- Closes a bench vise when turned by a sliding cross handle. Lengths run from the face of the thrust washer that the screw pushes on.
- Thrust washer: 17 mm bore, 28 mm outside.
- Behind it the screw passes a 17 mm bore, a spring and a washer. The washer's far face is at 40.5 mm, where a 3.2 mm split pin must hold it.
- Nut: Tr16 × 4, right-hand, 28 mm long. It spans 91 to 119 mm with the vise shut and 206 to 234 mm at full opening.
- The jaw's slide covers the screw as far as 245 mm.
- Handle: a 12 mm rod that slides freely across the axis, on the user's side of the washer.
- Normal load: 29.6 N m from the hand, 10.3 kN of pull, 18 N m of it reaching the thread. A forced handle gives about 18 kN.
- Greased, among chips. 8,000 a year.

The head has to be 28 mm across to cover the thrust washer, while the shank is only 16 mm. Turning that from 28 mm bar would cut away two thirds of the metal along the shank. At this volume the screw is forged with its head from C45, then turned, threaded, cross-drilled and zinc plated.

The shank is 238 mm long, so the nut is still full at the widest opening and the tip stays inside the slide. The thread covers the last 152 mm, which takes it 5 mm past the nut when the vise is shut.

An 8 mm relief, 11.3 mm across, lets the threading tool run out. It is the weakest section: 103 MPa of tension and 64 MPa of shear combine to about 150 MPa.

The head is 41 mm long. Its 13 mm cross hole has countersunk mouths for the handle. The tip is chamfered to find the nut and keeps its centre hole.

The model, in CadQuery:

```python
"""Lead screw, along z from its tip at z = 0; the face that pushes on the thrust washer is at z = 238.

SLIDE_FRONT, SCREW_TIP and the names ending in _Y are places along the vise, where that face is at 119.
"""

from math import radians, tan
import cadquery as cq

SLIDE_FRONT = 117
FRONT_WALL = 14
SCREW_TIP = -119
SCREW_D, LEAD, ROOT_D, ROOT_W, FLANK = 16, 4, 11.5, 1.4, 15  # Tr16x4 7H/7e, ISO 2904
TIP_D = 11
CENTRE_D, CENTRE_ANGLE = 3, 60  # the tailstock's centre hole stays in the tip
THREAD_L, RELIEF_W, RELIEF_D, UNDER_HEAD_R = 152, 8, 11.3, 0.4
SCREW_HEAD_D, SCREW_HEAD_L, HANDLE_Y, HANDLE_HOLE, HANDLE_MOUTH = 28, 41, 143, 13, 15
SPRING_L = 22
WASHER_T = 2.5
PIN_D = 2.9
PIN_HOLE = 3.2
THRUST_T = 2  # a bronze washer under the head, greased like the thread and the slide
SHANK_L = SLIDE_FRONT + THRUST_T - SCREW_TIP
SPRING_Y = SLIDE_FRONT - FRONT_WALL - SPRING_L
PIN_HOLE_Y = SPRING_Y - WASHER_T - PIN_D + PIN_HOLE / 2
CENTRE_DEPTH = CENTRE_D / 2 / tan(radians(CENTRE_ANGLE / 2))


def thread_grooves(root_r, crest_r, start, turns):
    """The groove of a right-hand trapezoidal thread about z, one solid a turn."""
    mouth = ROOT_W / 2 + abs(crest_r - root_r) * tan(radians(FLANK))
    turn = (
        cq.Workplane("XZ")
        .polyline([(root_r, -ROOT_W / 2), (crest_r, -mouth), (crest_r, mouth), (root_r, ROOT_W / 2)])
        .close()
        .sweep(cq.Wire.makeHelix(LEAD, LEAD, root_r), isFrenet=True)
        .val()
    )
    return cq.Workplane().newObject(
        [turn.moved(cq.Location((0, 0, start + k * LEAD))) for k in range(turns)]
    )


r, root, head, end = SCREW_D / 2, ROOT_D / 2, SCREW_HEAD_D / 2, SHANK_L + SCREW_HEAD_L
screw = (
    cq.Workplane("XZ")
    .moveTo(0, CENTRE_DEPTH)
    .lineTo(CENTRE_D / 2, 0)
    .lineTo(TIP_D / 2, 0)
    .lineTo(r, r - TIP_D / 2)
    .lineTo(r, THREAD_L)
    .lineTo(RELIEF_D / 2, THREAD_L)
    .lineTo(RELIEF_D / 2, THREAD_L + RELIEF_W)
    .lineTo(r, THREAD_L + RELIEF_W)
    .lineTo(r, SHANK_L - UNDER_HEAD_R)
    .tangentArcPoint((UNDER_HEAD_R, UNDER_HEAD_R))
    .lineTo(head, SHANK_L)
    .lineTo(head, end - 1)
    .lineTo(head - 1, end)
    .lineTo(0, end)
    .close()
    .revolve(360, (0, 0, 0), (0, 1, 0))
)
screw = screw.cut(thread_grooves(root, r + 0.2, -LEAD, THREAD_L // LEAD + 2))

for plane, side in (("YZ", 1), ("ZY", -1)):
    screw = screw.copyWorkplane(
        cq.Workplane(plane, origin=(side * head, 0, HANDLE_Y - SCREW_TIP))
    ).cskHole(HANDLE_HOLE, HANDLE_MOUTH, 90)

pin_hole = (
    cq.Workplane("XZ", origin=(0, 0, PIN_HOLE_Y - SCREW_TIP))
    .circle(PIN_HOLE / 2)
    .extrude(SCREW_D, both=True)
)

result = screw.cut(pin_hole)
```
